Design the hinge end of a drone's folding arm. The datum is the vertical pivot axis, at the height of the arm's axis.

- Two horizontal plates lie 10 mm above and 10 mm below the arm's axis.
- A fixed brass bush, 6.35 mm in diameter, stands between them on the pivot axis.
- The arm is a carbon tube, 16 mm outside and 14 mm inside. Its end lies 10 mm from the pivot.
- Four leads, up to 2.4 mm thick, run out of the tube and past the bush.
- A clip grips the tube from 43 mm outward, and a neighbouring clamp comes within 25 mm of the pivot.

The arm folds by 58° by hand, a few times a day. A rotor lifts with 21 N at 374 mm from the pivot, which makes 7.9 N m. This must reach the bush without rocking. Yearly need: 1,200. It works outdoors, in dust but not rain.

Tube, pivot and lead passage share one axis, so a round bar suits: 20.6 mm 6061-T6, bored and parted on the lathe, then milled for flats, pivot hole and slot.

Two flats bring the height to 19.85 mm, which leaves 0.15 mm of play between the plates. The bore is 16.1 mm, for a bond line of 0.05 mm a side, and holds the tube over 25 mm.

A slot 12 mm high runs in from the pivot end to the bore. The leads pass through it on either side of the bush. It leaves two cheeks, 3.9 mm thick and about 16 mm apart at their middles. The 7.9 N m becomes some 500 N on each cheek, or 500 / (6.35 × 3.9) = 20 MPa on the bush.

The eye is 6.38 mm, 0.03 mm over the bush, because play here is multiplied at the rotor. The socket ends 5.5 mm behind the pivot, with 2.3 mm of metal behind the eye.

The part in OpenSCAD (millimetres):

```openscad
/*
Fold socket. The tube runs along z from the pivot. The cheeks pass the lift to the bush, the flats run between the plates, and the wires pass between the cheeks.
*/

$fn = 96;

EDGE = 0.3;             // lead-in chamfer
TUBE_D = 16;
GAP = 20;
BUSH_D = 6.35;

// from the pivot
SOCKET_START = 10;
SOCKET_END = 35;
SOCKET_NOSE = 5.5;

SOCKET_D = 20.637;      // 13/16 inch bar
SOCKET_H = GAP - 0.15;
SOCKET_FORK = 12;
SOCKET_BORE = TUBE_D + 0.1;
SOCKET_EYE = BUSH_D + 0.03;

eps = 0.01;
r = SOCKET_BORE / 2;

module turned_bar() {
    rotate_extrude()
        polygon([
            [0, -SOCKET_NOSE],
            [SOCKET_D / 2, -SOCKET_NOSE],
            [SOCKET_D / 2, SOCKET_END],
            [r + EDGE, SOCKET_END],
            [r, SOCKET_END - EDGE],
            [r, SOCKET_START],
            [0, SOCKET_START]
        ]);
}

// slot between the cheeks, open into the bore
module fork() {
    translate([0, 0, SOCKET_START])
        mirror([0, 0, 1])
            linear_extrude(SOCKET_START + SOCKET_NOSE + eps)
                square([SOCKET_FORK, 2 * SOCKET_D], center = true);
}

module eye() {
    rotate([90, 0, 90])
        cylinder(d = SOCKET_EYE, h = 2 * SOCKET_D, center = true);
}

difference() {
    intersection() {
        turned_bar();
        cube([SOCKET_H, 2 * SOCKET_D, 3 * SOCKET_END], center = true);
    }
    fork();
    eye();
}
```
